Please design the two cross walls in the base of a wheeled indoor robot. They join its floor plate to the deck above and hold the wheel suspension. Heights are from the floor, y from the middle.

- Outer faces: 107 mm ahead of and behind the axle line.
- Floor plate: top at 47. M5 screws from below, 90 mm from the axle line, at y ±40, ±100, ±148. Beyond y 164 the plate is cut away for the tyres, which run close to the wall's foot.
- Deck: underside at 186. M5 screws from above, also at 90 mm, at y ±127, ±177.
- Front wall: suspension blocks on M5 screws at y ±140, heights 105 and 130, pushing up to 690 N and pulling 520 N; a cover on M4 screws at y ±70, ±190, height 167; cables at y ±60, height 100.
- Rear wall: damper brackets at y ±140, heights 130 and 170.

We need 6,000 a year, for indoor use.

Front and rear walls ask for different holes but the same outline, so one part carries both sets and is turned round for the rear. The suspension hole at height 130 serves both. That doubles the run of a single drawing, at the price of a few unused holes.

It is a channel in 3 mm S235, laser cut, bent and powder coated. The web stands 139 mm high, between plate and deck, and is 406 mm wide to reach the outer cover screws. Its 26 mm flanges point toward the axle, take the screws at 90 mm, and stiffen the web where the suspension pushes and pulls.

Outboard of y 160 the lower flange and the lowest 7 mm of the web are cut away, because the tyre runs there.

Plate, deck and cover screws go into clinch nuts, in 6.4 and 5.4 mm holes, since nobody can hold a loose nut inside the closed base. The cable holes are 22 mm, for grommets.

The model, in CadQuery:

```python
"""Bulkhead. As the front one stands, with its flanges to the rear; the rear one is the same, turned round."""

import cadquery as cq

CHIN_SCREWS = [(70, 167), (190, 167)]  # y, z of the front cover's screws, on each side
PLATE_Z, PLATE_T, SHEET_T = 42, 5, 3
PLATE_TOP = PLATE_Z + PLATE_T
BULKHEAD_X, BULKHEAD_HALF, BULKHEAD_FLANGE, BULKHEAD_SCREW_X = 107, 203, 26, 90
BULKHEAD_FOOT_HALF, BULKHEAD_FEET_Y, BULKHEAD_TOPS_Y = 160, (-148, -100, -40, 40, 100, 148), (-177, -127, 127, 177)
DECK_Z = 186
GROMMET_HOLE = 22
BULKHEAD_LEADS = [(-60, 100), (60, 100)]  # y, z
ARM_Y = 140
PIVOT_SCREWS_Z = (105, 130)
TOP_EYE = (80, 150)
CLEVIS_SCREW = 20
M3, M4, M5 = 3, 4, 5
CLEAR = {M3: 3.4, M4: 4.5, M5: 5.5}
CLINCH_HOLE = {M4: 5.4, M5: 6.4}
BOTH = (-1, 1)


def block(x0, x1, z0, z1, radius):
    """A block as wide as the bulkhead, with its two front edges rounded."""
    return (
        cq.Workplane("XZ")
        .moveTo((x0 + x1) / 2, (z0 + z1) / 2)
        .rect(x1 - x0, z1 - z0)
        .extrude(BULKHEAD_HALF, both=True)
        .edges("|Y and <X")
        .fillet(radius)
    )


def suspension_screws():
    """y and z of the screws that hold the pivot blocks on the front bulkhead, and the dampers' clevises on the rear one."""
    return [(s * ARM_Y, z) for s in BOTH for z in sorted({*PIVOT_SCREWS_Z, TOP_EYE[1] - CLEVIS_SCREW, TOP_EYE[1] + CLEVIS_SCREW})]


x, toe = -BULKHEAD_X, BULKHEAD_FLANGE - BULKHEAD_X
channel = block(x, toe, PLATE_TOP, DECK_Z, 2 * SHEET_T).cut(
    block(x + SHEET_T, toe, PLATE_TOP + SHEET_T, DECK_Z - SHEET_T, SHEET_T)
)

tyre_room = (  # room for the tyres
    cq.Workplane("XY", origin=(x, 0, PLATE_TOP))
    .pushPoints([(0, s * (BULKHEAD_FOOT_HALF + 30)) for s in BOTH])
    .box(60, 60, 2 * SHEET_T + 1, centered=(True, True, False))
)

foot = cq.Workplane("XY", origin=(0, 0, PLATE_TOP))
top = cq.Workplane("XY", origin=(0, 0, DECK_Z))
web = cq.Workplane("YZ", origin=(x, 0, 0))

result = (
    channel.cut(tyre_room)
    .copyWorkplane(foot)
    .pushPoints([(-BULKHEAD_SCREW_X, y) for y in BULKHEAD_FEET_Y])
    .circle(CLINCH_HOLE[M5] / 2)
    .cutBlind(SHEET_T)
    .copyWorkplane(top)
    .pushPoints([(-BULKHEAD_SCREW_X, y) for y in BULKHEAD_TOPS_Y])
    .circle(CLINCH_HOLE[M5] / 2)
    .cutBlind(-SHEET_T)
    .copyWorkplane(web)
    .pushPoints(suspension_screws())
    .circle(CLEAR[M5] / 2)
    .cutBlind(SHEET_T)
    .copyWorkplane(web)
    .pushPoints([(s * y, z) for y, z in CHIN_SCREWS for s in BOTH])
    .circle(CLINCH_HOLE[M4] / 2)
    .cutBlind(SHEET_T)
    .copyWorkplane(web)
    .pushPoints(BULKHEAD_LEADS)
    .circle(GROMMET_HOLE / 2)
    .cutBlind(SHEET_T)
)
```
